This spar is the bone of the robot's forearm. Distances run down from the elbow axis; "behind" is toward the robot's back.

- Elbow: a bush of 13 mm outside diameter, in a fork 16 mm wide, with a 56 x 3 mm friction washer on each side. The upper arm's round end has 51 mm radius and a 12 mm slot, which must stay filled through 0 to 90 degrees of bend. Below the axis the slot's middle 57 mm is 17 mm wide, to let the washers in. A fixed 6 mm pin, 32 mm behind the axis, stops both ends.
- Sleeve: inside 76 wide x 72 deep. It slides on from below, and a lip near its top stands 3.5 mm in from the front wall. Its 6 mm end plate, from 182 to 188, is held from below by M3 screws 27 in front and 29.5 behind.
- Servo: 40.4 x 20 mm, output at 229, 8 behind; screw holes 49.5 x 10, for M4 screws threaded into the spar. It goes in with its lead attached.
- Finger: inner wall's face 14 in front; M3 screws at 268 and 292.
- A 2 mm lead crosses sides near the elbow.

Loads: 60 N sideways at 320. Outdoors. 24 a year.

Fork and washers leave exactly 10 mm, so the spar is 10 mm 6061-T6 plate, laser-cut in one outline. Bush seat and threads follow on the drill.

At the top a full 51 mm radius head lies flush with the upper arm's end. It fills the slot at every angle but for 1 mm a side, or 3.5 mm where the washers come in, so no finger gets in. The stop pin runs in a closed, 8 mm wide arc slot whose ends meet it at 0 and 90 degrees.

Below, the spar widens to shoulders at 182 mm. They seat the sleeve's end plate, with M3 threads 9 mm deep in the edge. The servo's window is open at the back, so the servo slides in with its lead and plug. An 8 mm prong reaches into the finger for its two screws.

A 44 x 10 mm slot passes the lead, and a 76 x 38 mm window saves weight. Beside that window a 60 N side push gives about 37 MPa, far below yield.

The outline is chamfered 0.3 mm and painted, because the rim shows.

The model, in CadQuery:

```python
"""Forearm spar. About the elbow, running down -z: a round head flush with the knuckle, with slots for the stop pin and the servo's lead, shoulders for the sleeve, a window that the servo slides into from behind, lead and all, and a prong in the finger."""

import math
import cadquery as cq

PITCH = {2: 0.4, 3: 0.5, 4: 0.7, 5: 0.8, 6: 1, 8: 1.25, 10: 1.5, 12: 1.75}
LEAD = 0.5  # play between the front shoulder and the lip inside the sleeve
EDGE_BREAK = 0.3  # on the cut edges that a hand meets, where a piece is too large to tumble
STOP_PIN_PLAY = 1
ELBOW_RANGE = 90
WALL = 3
KNUCKLE_R = 51
SHROUD_R = KNUCKLE_R
FORE_LIP = 3.5
FORE = (82, 78)
WRIST_L = 188
WRIST_T = 6
THUMB_Y = 8
THUMB_AT = 229
FORE_SPAR_T = 10
ELBOW_BUSH = 13
ELBOW_STOP_D = 6
ELBOW_STOP_R = 32
LEAD_SLOT, LEAD_SLOT_AT, SPAR_WINDOW, SPAR_WINDOW_AT = (44, 10), (6, -51), (76, 38), (1.5, -129)  # in the forearm's spar
TONGUE = (-22, 24)
PRONG_Y = -14
PRONG_END = 302
WRIST_SCREWS_Y = (-27, 29.5)
FINGER_SCREWS = (268, 292)
SERVO = (40.4, 20)
SERVO_AXIS = 10.1
SERVO_HOLES = (49.5, 10)
SERVO_MID = SERVO[0] / 2 - SERVO_AXIS


def polar(r, angle):
    return r * math.cos(math.radians(angle)), r * math.sin(math.radians(angle))


def grid(dx, dy):
    return [(i * dx / 2, j * dy / 2) for i in (-1, 1) for j in (-1, 1)]


def tapped(d, depth):
    """A blind tapped hole from z = 0 downward, with the drill's point beyond the thread."""
    core, deep = (d - PITCH[d]) / 2, depth + 3 * PITCH[d]
    return (
        cq.Workplane("XZ")
        .polyline([(0, 0), (d / 2, 0), (d / 2, -depth), (core, -depth), (core, -deep), (0, -deep - 0.6 * core)])
        .close()
        .revolve(360, (0, 0), (0, 1))
    )


SERVO_SCREWS = [(x - SERVO_MID, y) for x, y in grid(*SERVO_HOLES)]
WRIST_TAP = 9

shoulder, nose, back, front = WRIST_L - WRIST_T, THUMB_AT + 21, FORE[1] / 2 - WALL - 1, WALL + FORE_LIP + LEAD - FORE[1] / 2
short = math.degrees(STOP_PIN_PLAY / ELBOW_STOP_R)
side = cq.Workplane("YZ", origin=(-FORE_SPAR_T / 2, 0, 0))

outline = (
    cq.Sketch()
    .polygon([
        (TONGUE[0], 0), (front, -shoulder), (TONGUE[0], -shoulder), (TONGUE[0], -PRONG_END), (PRONG_Y, -PRONG_END),
        (PRONG_Y, -nose), (TONGUE[1] - 6, -nose), (TONGUE[1], 6 - nose), (TONGUE[1], -shoulder), (back, -shoulder),
        (TONGUE[1], 0), (TONGUE[0], 0),
    ])
    .circle(SHROUD_R)
    .push([(THUMB_Y + SERVO[1] / 2 - 0.25, SERVO_MID - THUMB_AT)])
    .rect(2 * SERVO[1], SERVO[0] + 0.5, mode="s")
    .reset()
    .clean()
)
spar = side.placeSketch(outline).extrude(FORE_SPAR_T).faces("|X").edges().chamfer(EDGE_BREAK)

spar = spar.cut(side.circle(ELBOW_BUSH / 2).extrude(FORE_SPAR_T))

# the stop pin's slot
inner, outer = (ELBOW_STOP_R + i * (ELBOW_STOP_D / 2 + STOP_PIN_PLAY) for i in (-1, 1))
spar = spar.cut(
    side.moveTo(*polar(outer, short))
    .threePointArc(polar(outer, ELBOW_RANGE / 2), polar(outer, ELBOW_RANGE - short))
    .tangentArcPoint(polar(inner, ELBOW_RANGE - short), relative=False)
    .threePointArc(polar(inner, ELBOW_RANGE / 2), polar(inner, short))
    .tangentArcPoint(polar(outer, short), relative=False)
    .close()
    .extrude(FORE_SPAR_T)
)

for size, at in ((LEAD_SLOT, LEAD_SLOT_AT), (SPAR_WINDOW, SPAR_WINDOW_AT)):
    spar = spar.cut(side.pushPoints([at]).slot2D(*size, 90).extrude(FORE_SPAR_T))

spar = spar.cut(
    side.pushPoints([(THUMB_Y + y, -THUMB_AT - x) for x, y in SERVO_SCREWS]).circle(4 / 2).extrude(FORE_SPAR_T)
)

for y in WRIST_SCREWS_Y:
    spar = spar.cut(tapped(3, WRIST_TAP).rotate((0, 0, 0), (0, 1, 0), 180).translate((0, y, -shoulder)))

spar = spar.cut(
    cq.Workplane("XZ", origin=(0, PRONG_Y, 0))
    .pushPoints([(0, -d) for d in FINGER_SCREWS])
    .circle(3 / 2)
    .extrude(PRONG_Y - TONGUE[0])
)

result = spar
```
